One of the upright posts that grip a freezer liner from inside while tube is wound round it.

- It stands for good on a steel foot plate and rises 845 mm above it.
- Its outer side holds a flat facing strip, 101.6 mm wide and 4.8 mm thick, with countersunk M6 x 12 screws in pairs 56 mm apart, at 135, 345, 555 and 765 mm above the foot.
- Its rear side, square to the first, must be flat: a thin plate slides across it as the mould changes width.
- The tube pulls with up to 300 N at any height.
- The inside of the corner is free for ribs.
- One per machine, dry hall.

Two flat faces at right angles are what a steel angle offers, so I saw the post from S235 angle of 152.4 x 101.6 x 6.35 mm. A closed tube would twist less, but its inside could not take ribs.

The short leg is exactly as wide as the facing and carries it. The long leg gives the sliding plate 152 mm to run on, and has no holes that could catch it.

At the foot 300 N x 0.845 m makes 254 N m, which stresses the angle by less than 20 MPa. The 6.35 mm leg also holds the M6 threads: the screws reach 7.2 mm past the facing, so the whole leg is used and no nuts are needed. The eight holes are tapped after the post is welded to its foot.

CAD program (build123d, mm):

```python
"""Right rear post."""

from collections import namedtuple
from build123d import *

T6 = 6.35
T8 = 7.94
T10 = 9.53
T13 = 12.7
T16 = 15.88
GROUND = 18.5  # a plate of 19.05, ground flat on both faces
Section = namedtuple("Section", "w h wall")
TUBE = 76.2  # 3 inch square tube
RISER = Section(50.8, 76.2, 3)
ANGLE = Section(152.4, 101.6, T6)
SKIM = 0.7  # milled off a welded plate where the slewing ring or a guide block lies
Guide = namedtuple("Guide", "w h pitch screw sink height block_w block_l steel_l across along tap thread lift seat_w seat_t end")
G20 = Guide(20, 17.5, 60, 5, 8.5, 30, 44, 77, 50, 32, 36, 5, 6, 4.6, 25.4, T10, 20)
STAND_TOP = 945
RING_H = 40
RING_STEP = 6
RING_Z = STAND_TOP + T13 - SKIM
HUB_Z = RING_Z + RING_STEP + RING_H - SKIM
TABLE_Z = HUB_Z + T16
DECK_TOP = TABLE_Z + TUBE + T10
RISER_TOP = DECK_TOP + T8 + RISER.h
SADDLE_Z = RISER_TOP + G20.seat_t + G20.height
SADDLE_TOP = SADDLE_Z + GROUND
WIDTH_SEAT_T = 28
SLIDE_Z = WIDTH_SEAT_T + G20.height
SLIDE_TOP = SADDLE_TOP + SLIDE_Z + GROUND
POST_TOP = 2180
REAR_POST_Z = SLIDE_TOP + T13
FACING_ROWS = (1470, 1680, 1890, 2100)
FACING_HOLES = 56
TO_RIGHT = Location(Plane.YZ)
BOTH = (-1, 1)


def grid(dx, dy, x=0, y=0):
    """The corners of a rectangle about (x, y); two spots if one side is 0."""
    return sorted({(x + i * dx / 2, y + j * dy / 2) for i in BOTH for j in BOTH})


def holes(d, spots, face=Location(), depth=None):
    """Holes at spots of a face: through all, or to a depth."""
    with Locations(*[face * Pos(*spot) for spot in spots]):
        if depth is None:
            Hole(d / 2)
        else:
            Cylinder(d / 2, depth, align=(Align.CENTER, Align.CENTER, Align.MAX), mode=Mode.SUBTRACT)


def shaped_plate(corners, t):
    with BuildSketch() as outline:
        Polygon(*corners, align=None)
    extrude(outline.sketch, t, dir=(0, 0, 1))


def angle_post(side, top, rows):
    """An angle with its corner on the axis; its short leg carries a facing."""
    w, h, t = ANGLE
    shaped_plate([(0, 0), (-side * w, 0), (-side * w, t), (-side * t, t), (-side * t, h), (0, h)], top - REAR_POST_Z)
    holes(6, [p for z in rows for p in grid(FACING_HOLES, 0, h / 2, z - REAR_POST_Z)], TO_RIGHT)


with BuildPart() as p:
    angle_post(-1, POST_TOP, FACING_ROWS)

result = p.part
```
